- Closes the left end of an oak sideboard, stiffens it against racking and carries shelf ends.
- Datum: rear face of the front post, top of the bottom rail.
- Frame opening: 416 wide, 1038 high, 32 thick. All round it runs a groove 8 deep and 9.2 wide, starting 8.9 from the frame's inner face.
- The inner face must finish flush with the frame.
- Fixed-shelf bearer: three 8 mm dowels, entering 11, at 80, 208 and 336 back, 502.5 up.
- Loose-shelf pins: 5 mm holes for 10 mm shanks, 96 and 384 back, every 32 from 146 to 370 and from 668 to 892 up, matching the opposite wall.
- Loads: 150 N on the bearer, 75 N on each pin.
- 35 to 65% humidity; 200 a year.

To brace the frame, the panel has to be glued into its groove on all four sides, which rules out solid wood: 416 mm of oak would want to move about 4 mm. I choose oak-faced plywood, 18 mm thick. A 12 mm board would leave only 0.5 mm behind the 11.5 mm dowel holes; this leaves 6.5.

The router cuts a rebate 9 mm deep round the inner face, and what remains is a 9 mm tongue. The tongue measures 431 × 1053 mm, so it enters each groove by 7.5 of its 8 mm and never bottoms. The inner step is 415.4 × 1037.4 mm, just short of the frame, so the shoulders of posts and rails close first.

The pin holes are 10.5 deep and stay blind, so the outside shows plain veneer. They are bored in the same set-up as the rebate, which keeps shelves level.

The model, in CadQuery:

```python
"""Left end panel. The origin is in the middle of its inner face; X points to the front post, Y into the cabinet, Z up.
The brief's datum, the front post's rear face and the bottom rail's top, is at X = 208, Z = -519."""

import cadquery as cq

LEFT = -1
BOTTOM = -1
TOP = 1
LEVELS = (TOP, BOTTOM)
HEIGHT, DEPTH = 1330, 480
FRAME_T = 32
CLEARANCE = 170
RAIL_H = {TOP: 70, BOTTOM: 52}
INNER_D = DEPTH - 2 * FRAME_T
FLOOR_Z, HEAD_Z = CLEARANCE + RAIL_H[BOTTOM], HEIGHT - RAIL_H[TOP]
OPENING_H, MID_Z = HEAD_Z - FLOOR_Z, (HEAD_Z + FLOOR_Z) / 2
TONGUE_L = 7.5
END_PLAY = 0.5
SHORT = 0.6  # boards that lie between posts or rails are cut so much short, so that the shoulders close
BOARD = 18
SHELF_T = 22
TONGUE_T = 9
END_LIP = BOARD - TONGUE_T
CLEAT = 25
MIDDLE_RAIL_H = 36
DOWEL_D, DOWEL_IN_FACE, DOWEL_ROW = 8, 11, (-128, 0, 128)
SHELF_Z = MID_Z + MIDDLE_RAIL_H / 2  # top of the middle shelves
BEARER_Z = SHELF_Z - SHELF_T - CLEAT / 2
UNIT = 102
DOOR = 5 * UNIT
ROW_GAP = 12
ROW_Z = {level: MID_Z + level * (DOOR + ROW_GAP) / 2 for level in LEVELS}
SYSTEM = 32
SYSTEM_D = 5
SUPPORT_L = 10
SUPPORT_Y, SUPPORT_HOLES = (-112, 176), 8  # rows to the 32 mm system, near both edges of the shelf
SUPPORT_ROWS = [
    (y, ROW_Z[level] + (i - (SUPPORT_HOLES - 1) / 2) * SYSTEM)
    for y in SUPPORT_Y
    for level in LEVELS
    for i in range(SUPPORT_HOLES)
]


def bore(points, d, depth):
    """Holes of the given depth, bored into the panel from its inner face."""
    return cq.Workplane("XZ").pushPoints(points).circle(d / 2).extrude(depth)


side = LEFT

tongue = (
    cq.Workplane("XZ", origin=(0, -END_LIP, 0))
    .rect(INNER_D + 2 * TONGUE_L, OPENING_H + 2 * TONGUE_L)
    .extrude(TONGUE_T)
)

part = (
    cq.Workplane("XZ")
    .rect(INNER_D - SHORT, OPENING_H - SHORT)
    .extrude(END_LIP)
    .union(tongue)
    .cut(bore([(side * y, BEARER_Z - MID_Z) for y in DOWEL_ROW], DOWEL_D, DOWEL_IN_FACE + END_PLAY))
    .cut(bore([(side * y, z - MID_Z) for y, z in SUPPORT_ROWS], SYSTEM_D, SUPPORT_L + END_PLAY))
)

result = part
```
